- Wrings dirty water out of a turning microfibre roller in a floor-washing robot.
- Datum: the roller's axis; x along it, y rearward, z up.
- Roller: pile radius 27 mm, from x = -132.5 to 120.
- Seat: a hood's underside, which bears on this part's top face. That plane passes through y = 22, z = 14 and falls 20° toward the rear. Its ribs begin at y = 26.9.
- Screws: 2.2 mm, upright, at x = -89, -29, 31 and 91, y = 30.3. They come from below through a hair comb, whose bosses and teeth hold this part against the seat along its length.
- The working edge should press about 1.5 mm into the pile, and the water must run off rearward.
- Load: up to 31 N of drag along the edge when the roller jams (0.8 N m at 25.5 mm).
- Always wet, with detergent, hair and grit; 50,000 a year.

A long straight edge that grit rubs all day should be metal, and constant water makes it stainless. A flat strip of 304 is enough, because the seat already gives the slope.

The strip is 250.5 × 12 × 0.8 mm. With its edge at y = 22, the lower corner lies 25.5 mm from the axis and so presses 1.5 mm into the pile. The edge stands free for 5.2 mm ahead of the hood's ribs. If the whole 31 N bent it there, the stress would be only 31 × 5.2/(250 × 0.8²/6) = 6 MPa.

Four 3 mm holes take the 2.2 mm screws with room to set the edge straight. They leave 1.5 mm of metal behind them, nearly twice the thickness, which pierces cleanly.

A compound die pierces and blanks it in one stroke. Polishing then rounds the edge, so that it wrings the pile without cutting it. The last 2 mm of roller at the left end stay unwrung.

CAD program (CadQuery, mm):

```python
"""Scraper. Its edge, drawn square here and rounded by polishing, wrings the pile; the water runs down its underside and drips off its back.

Drawn flat: x is the brief's, y runs down the top face from the working edge, and z = 0 is that face.
SCRAPER_SCREWS and SCRAPER_Y count y from the robot's middle, 60 mm ahead of the roller's axis.
"""

import math
import cadquery as cq

ROLLER_FROM = -132.5
HOOD_TO = 119
FALL = 20
SCRAPER_SCREWS = [(x, 90.3) for x in (-89, -29, 31, 91)]
SCRAPER_T = 0.8
SCRAPER_W = 12
SCRAPER_Y = 82
SCRAPER_HOLE = 3


def scraper_holes():
    return [(x, (y - SCRAPER_Y) / math.cos(math.radians(FALL)) + 0.15) for x, y in SCRAPER_SCREWS]


scraper = (
    cq.Workplane("XY", origin=(ROLLER_FROM, 0, -SCRAPER_T))
    .box(HOOD_TO - 1 - ROLLER_FROM, SCRAPER_W, SCRAPER_T, centered=False)
    .edges("|Z")
    .fillet(1)
    .faces(">Z")
    .workplane(origin=(0, 0, 0))
    .pushPoints(scraper_holes())
    .hole(SCRAPER_HOLE)
)

result = scraper
```
